A small toy robot walks on two foam legs, one at each end of a moulded acetal shaft. This part carries a leg on the shaft's end. All positions are measured from the shaft's end face, on its axis.

- Inward: a hole of 1.95 mm, 7 mm deep, with a lead-in 0.3 mm deep, ending on a step.
- Outward: a soft silicone sleeve with a bore of 1.5 mm goes over the part. It needs at least 16 mm to grip and must start at least 1 mm from the face.
- The leg, 7.5 mm thick, sits on the sleeve with its middle 11.5 mm out.
- It passes 0.042 N m from shaft to sleeve without slipping.
- A knock of 20 N across the leg must not bend it for good.
- It's fitted once, at the factory, and never comes out.
- Indoor use, handled by children.
- 200,000 a year.

The knock sets the diameter. It acts 11.8 mm from where the hole's lead-in ends, so a 2 mm pin sees 20 N x 11.8 mm / 0.785 mm³ = 300 MPa. Drawn C45 wire stands about 500 MPa; at 1.5 mm the stress would pass 700 MPa.

Two millimetres is also 0.05 mm over the shaft's hole, which makes a press fit. Seating it takes an estimated 310 N, a job for a bench press.

The length is 25 mm: 7 mm in the shaft and 18 mm outside, enough for the 1 mm gap and 16 mm of grip with 1 mm to spare.

At 200,000 a year it's cut from wire and pointed in one blow, with no turning. Both ends get a 0.3 mm chamfer, so that they enter the hole and the sleeve without cutting them. One rolling pass adds straight knurls for shaft and sleeve, and nickel plating keeps off rust.

CAD program (CadQuery, mm):

```python
"""Axle pin. Its inner end is at z = 0 and z runs outward, so the shaft's end face lies at z = 7."""

import cadquery as cq

LEAD_IN = 0.3  # chamfer of both ends
PIN_D = 2
AXLE_PIN_L = 25

result = (
    cq.Workplane("XY")
    .circle(PIN_D / 2)
    .extrude(AXLE_PIN_L)
    .edges("%CIRCLE")
    .chamfer(LEAD_IN)
)
```
